Each arm has two of these, 8,000 a year. The part joins a servo to the next link of a small robot and lets a cable through the joint. Datum: servo face z = 0, on the axis.

- Servo horn: 15 mm across, top at z = 5.7, four M2 threads on a 10.5 mm circle, raised centre 7 × 0.8 mm. A central screw, head 4.7 mm, is driven through this part.
- Bearing, 25 × 32 × 4 mm, z 15 to 19; its inner ring is 28.6 mm outside. A hand must push the part in.
- Surrounding cup: 26.4 mm inside at z = 2, 29.2 mm at z = 15.
- Link: seat at z = 25 inside a 25.3 mm ring. Three wedges at 90°, 180° and 270°, 4.44 mm wide at the seat, 2.4 mm high, narrowing 0.18 mm a side per mm. Four 2 mm thread-forming screws, on a 20.4 mm circle at 45°, reach 5.6 mm below the seat.
- Cable: 2.9 mm, entering from the side near z = 11, leaving up the axis; the joint turns up to 160° each way.

Peak torque 1.4 N m.

The cable must get from outside the part to its axis, so the middle is a half cylinder, open over about 167° between its rounded edges. Below it a 2.5 mm ring sits on the horn; above it a disc runs in the bearing. The edges that the cable lies against are rounded or bevelled.

The part is moulded in glass-filled nylon, which is stiff enough for 1.9 mm walls. Nylon swells by some hundredths of a millimetre across the journal as it takes up moisture, so the part is conditioned before it is machined. The journal is then turned to 25.01 mm, a push fit for a hand, with a tapered lead. A collar 27.6 mm across faces only the bearing's inner ring.

Torque enters through four countersunk screws: 1.4 / (4 × 0.00525) = 67 N each. Their cones leave no play, and the heads lie flush under the cable. It leaves through three tapered notches in the rim, 0.04 mm narrower than the link's wedges, so they seat tight: about 40 N each. The link's screws only pull the two together, into four bosses inside the disc.

CAD program (build123d, mm):

```python
"""Small coupling."""

import math
from collections import namedtuple
from build123d import *

WALL = 2.4
DRAFT_ANGLE = 0.7
DRAFT = math.tan(math.radians(DRAFT_ANGLE))
JOINT_GAP = 0.4
STACK = 19
JOURNAL_GRIP = 0.01
JOURNAL_LEAD = 0.7
COLLAR_PLAY = 0.1  # the centre screw doesn't preload the bearing; a push on the link closes this gap
HORN_Z = 1.7
HORN_T = 4
PILOT_H = 0.8
EDGE = 0.3
RING_Z, RING_T, DISC_Z = HORN_Z + HORN_T, 2.5, 14.5
COLLAR_W = 1.3
COLLAR_T = 2
GUIDE_H = 2.4
COUPLING_WALL = 1.9
DOG_W = 4.4
DOG_TAPER = 0.18
DOG_TURNS = (90, 180, 270)
NOSE_R, LEAD_EDGE = 1.1, 0.7  # the coupling's edges that the lead lies against
Size = namedtuple("Size", "spline centre pilot horn horn_pcd horn_screw journal seat cup_low cup_top floor link_pcd stack stop_h stop_t")
SMALL = Size(4.9, 2.5, 7, 15, 10.5, 2, 25, 32, 26.4, 29.2, 5.6, 20.4, STACK, 3, 1.3)  # bearing 6705
Button = namedtuple("Button", "length head high key")
CENTRE_SCREW = {3: Button(6, 5.7, 1.65, 2), 2.5: Button(5, 4.7, 1.4, 1.5)}  # they clamp the horn's web on the shaft's end
HORN_SCREW_HEAD = {2.5: (4.7, 1.5), 2: (3.8, 1.2)}
PILOT = 1.6
BOSS = 4.8
CENTRE = [(0, 0)]
CUT = Mode.SUBTRACT
UP = (Align.CENTER, Align.CENTER, Align.MIN)


def around(pcd, start=0, count=4):
    turns = [math.radians(start + 360 * k / count) for k in range(count)]
    return [(pcd / 2 * math.cos(t), pcd / 2 * math.sin(t)) for t in turns]


def rounds(places, d, start, end, mode=Mode.ADD, draft=0):
    """Bosses or holes along z, d across at start; with draft they widen toward end."""
    length = abs(end - start)
    with Locations(*[Location((x, y, start), (0 if end > start else 180, 0, 0)) for x, y in places]):
        if draft:
            Cone(d / 2, d / 2 + draft * length, length, align=UP, mode=mode)
        else:
            Cylinder(d / 2, length, align=UP, mode=mode)


def turned(profile, mode=Mode.ADD, start=0, arc=360):
    """A profile of (radius, z), revolved about z."""
    with BuildSketch(Plane.XZ.rotated((0, 0, start))) as section:
        with BuildLine():
            Polyline(*profile, close=True)
        make_face()
    revolve(section.sketch, Axis.Z, arc, mode=mode)


def prism(plane, outline, half, mode=Mode.ADD):
    """An outline on a plane, extruded to both sides."""
    with BuildSketch(plane) as section:
        with BuildLine():
            Polyline(*outline, close=True)
        make_face()
    extrude(section.sketch, amount=half, both=True, mode=mode)


def coupling_top(size):
    return size.stack + JOINT_GAP + size.floor


def dogs(size, width, high):
    """Wedges across the coupling's rim, that wide at the link's floor."""
    top, tip = coupling_top(size), width / 2 - DOG_TAPER * high
    with BuildPart() as wedge:
        prism(Plane.YZ.offset(size.journal / 2 - 0.8), [(-width / 2, top), (-tip, top - high), (tip, top - high), (width / 2, top)], 1.6)
    return [Rot(0, 0, turn) * wedge.part for turn in DOG_TURNS]


def centre_hole(size):
    """It passes the centre screw's head."""
    return CENTRE_SCREW[size.centre].head + 0.4


def coupling_bore(size):
    """The cone inside a coupling, as (radius, z) at the ring and at the disc."""
    return (size.horn / 2 + 0.2, RING_Z + RING_T), (size.horn / 2 + 0.35, DISC_Z + WALL)


def open_side(size):
    """What is cut from a coupling's cylinder; it leaves round noses and broken edges for the lead to lie against."""
    ring, disc = coupling_bore(size)
    middle = (ring[0] + disc[0] + COUPLING_WALL) / 2
    with BuildPart() as gap:
        turned([(ring[0], RING_Z), (size.seat, RING_Z), (size.seat, DISC_Z), (disc[0] + LEAD_EDGE, DISC_Z), (disc[0] - 0.2, DISC_Z + LEAD_EDGE + 0.2),
                (0, DISC_Z + LEAD_EDGE + 0.2), (0, ring[1] + 0.1), (ring[0] - EDGE - 0.1, ring[1] + 0.1), (ring[0], ring[1] - EDGE)], Mode.ADD, -90, 180)
        rounds([(-0.2, side * middle) for side in (-1, 1)], 2 * NOSE_R, RING_Z, DISC_Z + 1, CUT, DRAFT)
    return gap.part


size = SMALL

ring, disc = coupling_bore(size)
journal, top, under, collar = (size.journal + JOURNAL_GRIP) / 2, coupling_top(size), size.stack + COLLAR_PLAY, size.stack + COLLAR_T
hollow, (head, high), shank = journal - COUPLING_WALL + 0.15, HORN_SCREW_HEAD[size.horn_screw], size.horn_screw + 0.2
sink = head + 0.1
cone = ring[1] - high + (sink - size.horn_screw) / 2  # the countersink starts under the head's straight rim
with BuildPart() as part:
    turned([(0, RING_Z), (ring[0] + COUPLING_WALL, RING_Z), (disc[0] + COUPLING_WALL, DISC_Z), (journal - 0.4, DISC_Z),
            (journal, DISC_Z + JOURNAL_LEAD), (journal, under), (journal + COLLAR_W, under), (journal + COLLAR_W, collar),
            (journal, collar), (journal - 0.1, top), (hollow, top), (hollow - DRAFT * (top - disc[1]), disc[1]), disc, ring, (0, ring[1])])
    add(open_side(size), mode=CUT)
    rounds(around(size.link_pcd, 45), BOSS - 0.7, top, disc[1], draft=DRAFT)
    add(dogs(size, DOG_W, GUIDE_H + 0.3), mode=CUT)
    rounds(around(size.link_pcd, 45), PILOT + 0.1, top, top - 7, CUT, -DRAFT)
    rounds(CENTRE, size.pilot + 0.1, RING_Z, RING_Z + PILOT_H + 0.1, CUT)
    rounds(CENTRE, centre_hole(size), RING_Z, ring[1], CUT)
    rounds(around(size.horn_pcd), shank, RING_Z, ring[1], CUT)
    rounds(around(size.horn_pcd), sink, ring[1], cone, CUT)
    rounds(around(size.horn_pcd), sink, cone, cone - (sink - shank) / 2, CUT, -1)

result = part.part
```
